The outermost section of each coil in a starting autotransformer runs from the 60% tap to the star point. A coil has 86 turns at 219 V, 34.5 of them in the sections inside this one. The tap must be within 2% of its nominal voltage.

A start puts 332 A through it for up to 50 s. From 40 °C it may not pass 130 °C.

Origin: coil axis, top of the copper; y to the rear.
- Inside lies a section of 94.8 x 167.8 mm, with 6 mm duct sticks at front and rear.
- Margin blocks hold the copper over 150 mm of height.
- On their way to the tubes the ends lie in 1 mm sleeves on boards, whose tops are at z = 14.
- The next coil's axis is 130 mm away in x. Each coil gets a 1 mm wrap; keep 5.5 mm between phases.
- The tap end enters a vertical tube of 12 mm bore at x = -35, y = 139, z = 32, shared with a 34 mm² end. The star end enters one of 10 mm bore at x = 31, y = -105, z = 28, leaning 15° forward.

The cabinet supports the cables. 1,800 a year.

The turns left over are 86 - 34.5 = 51.5, which puts the tap at 51.5 / 86 = 59.9%. The half turn is useful: the section starts at the rear, at the tap, and ends at the front, at the star terminal.

One covered copper strip of 10.6 x 2.12 mm is enough for 332 A. Its 22.5 mm² carry 14.8 A/mm², and the rise in 50 s is 14.8² × 0.021 / 3.45 × 50 = 67 K, to about 107 °C. Thicker strip would widen the coil.

Four layers with enamel and aramid paper build 9.1 mm a side. The copper is then 113 mm wide, and the wrapped coils stand 15 mm apart. Four is an even number, so both ends come out at the top.

At front and rear the strip passes over the sticks, which leaves 6 mm air ducts, and the outside bellies out to 200 mm. The strip's own ends form the leads. At 10.6 mm wide the strip does not enter the 10 mm bore flat, and its 22.5 mm² would lie loose in 79 mm². The ends are therefore stripped of enamel and pressed round, and offcuts of the strip fill up both tubes. They are crimped cold, so no heat reaches the enamel.

The model, in CadQuery:

```python
"""Common winding. Origin: coil axis, bottom of the copper, 150 mm below the brief's datum."""

import cadquery as cq
from math import cos, radians, sin, tan

FRONT, REAR = SIDES = (-1, 1)
STACK = 110
LIMB = 65  # width of limbs and lower yoke, for 1.67 T
CORE_Z = 4
WINDOW_Z = CORE_Z + LIMB
TIE_T = 1
TIE_Y = STACK / 2 + TIE_T
END_BOARD_T = 2
COIL_Z, COIL_H = WINDOW_Z + END_BOARD_T, 162
MARGIN = 6  # former and wrap stand free at each end of the winding, for 7.5 of creepage
WINDING_Z, WINDING_H = COIL_Z + MARGIN, COIL_H - 2 * MARGIN
WINDING_TOP = WINDING_Z + WINDING_H
WEDGE_T = 1.5
BORE_W, BORE_L, BORE_R, FORMER_T = LIMB + 1, 2 * (TIE_Y + WEDGE_T), 2, 1
FORMER_X, FORMER_Y, FORMER_R = BORE_W / 2 + FORMER_T, BORE_L / 2 + FORMER_T, BORE_R + FORMER_T
DUCT = 6
BUILDS = (8.6, 4.8, 9.1)  # 2, 2 and 4 layers with enamel and aramid paper, so that all ends are at the top
BUILD = sum(BUILDS)
WINDING_X, WINDING_Y = FORMER_X + BUILD, 100
BOW_R, CORNER_R = 120, 40  # the outer layers belly out at the front and the rear
FRONT_X, REAR_X, STEM_Y = 31, 35, 67
LEADS = {"Low tap": (REAR, [(-REAR_X, 80.5)]),
         "Star": (FRONT, [(-49, STEM_Y), (-FRONT_X, STEM_Y)])}  # each rises over its own section
KNEE_Y, LEAN = {FRONT: 103, REAR: 139}, {FRONT: 15, REAR: 0}  # the cables' bolts M8 x 25 stay clear of the steel clamps above the coils
BEND_R, HOOK_R = 9, 11
TAP_TWIST = 60  # the two stripped ends of a tap are twisted together for the crimp
TUBE_D, TUBE_WALL = {FRONT: 13, REAR: 15}, 1.5
TERMINAL_L, PALM_L, FLARE = {FRONT: 43, REAR: 58}, {FRONT: 17, REAR: 24}, 1.2
NECK_T = 1
LEAD_R = {s: TUBE_D[s] / 2 - TUBE_WALL for s in SIDES}
NECK_R = {s: LEAD_R[s] + NECK_T for s in SIDES}
BOARD_TOP = 241
KNEE_Z = {s: BOARD_TOP + NECK_R[s] for s in SIDES}


def barrel_length(side):
    return TERMINAL_L[side] - PALM_L[side] - FLARE * TUBE_D[side]


def coil_plan(build, ducts, h):
    """The outline over so much winding: tight at the sides, and rounder at the ends with each duct."""
    rise = build + ducts * DUCT
    return (
        cq.Workplane("XY")
        .rect(2 * (FORMER_X + build), 2 * (FORMER_Y + rise))
        .extrude(h)
        .edges("|Z")
        .fillet(FORMER_R + rise)
    )


def bowed_plan(h):
    body = cq.Workplane("XY").rect(2 * WINDING_X, 2 * BOW_R).extrude(h)
    for side in SIDES:
        bow = cq.Workplane("XY").center(0, side * (BOW_R - WINDING_Y)).circle(BOW_R).extrude(h)
        body = body.intersect(bow)
    return body.edges("|Z").fillet(CORNER_R)


def bent_path(points, radii):
    """A polyline with an arc at each of its corners."""
    points = [cq.Vector(*p) for p in points]
    edges, at = [], points[0]
    for before, corner, after, r in zip(points, points[1:], points[2:], radii):
        along, away = (corner - before).normalized(), (after - corner).normalized()
        setback = r * tan(along.getAngle(away) / 2)
        begin, end = corner - along * setback, corner + away * setback
        if (begin - at).Length > 1e-6:  # two bends may follow each other directly
            edges.append(cq.Edge.makeLine(at, begin))
        edges.append(cq.Edge.makeTangentArc(begin, along, end))
        at = end
    edges.append(cq.Edge.makeLine(at, points[-1]))
    return cq.Wire.assembleEdges(edges)


def lead(end, half=0):
    """A section's strands fold up out of the top turn, cross the board and hook up into the terminal."""
    side, corners = LEADS[end]
    r, x, lean = LEAD_R[side], corners[-1][0], radians(LEAN[side])
    stripped = barrel_length(side) - 1
    reach = HOOK_R * tan(radians(90 - LEAN[side]) / 2) + 1
    if not half:
        reach += stripped
    foot = (*corners[0], WINDING_TOP)
    tip = (x, KNEE_Y[side] + reach * sin(lean), KNEE_Z[side] + reach * cos(lean))
    way = bent_path(
        [foot, *[(*c, KNEE_Z[side]) for c in corners], (x, KNEE_Y[side], KNEE_Z[side]), tip],
        [BEND_R] * len(corners) + [HOOK_R],
    )

    def strands(origin):
        plan = cq.Workplane("XY", origin=origin)
        if half:  # a tap is two ends side by side: -1 the inner section's, 1 the outer's
            return plan.moveTo(r, 0).threePointArc((0, half * r), (-r, 0)).close()
        return plan.circle(r)

    bundle = strands(foot).sweep(way, transition="transformed")
    if half:
        bundle = bundle.union(strands(tip).twistExtrude(stripped, TAP_TWIST))
    return bundle.rotate((0, 0, 0), (0, 0, 1), 90 - 90 * side)


k = 2

layers = bowed_plan(WINDING_H).cut(coil_plan(sum(BUILDS[:k]), k + 1, WINDING_H))
section = layers
for piece in (lead("Low tap", half=1), lead("Star")):
    section = section.union(piece.translate((0, 0, -WINDING_Z)))

result = section
```
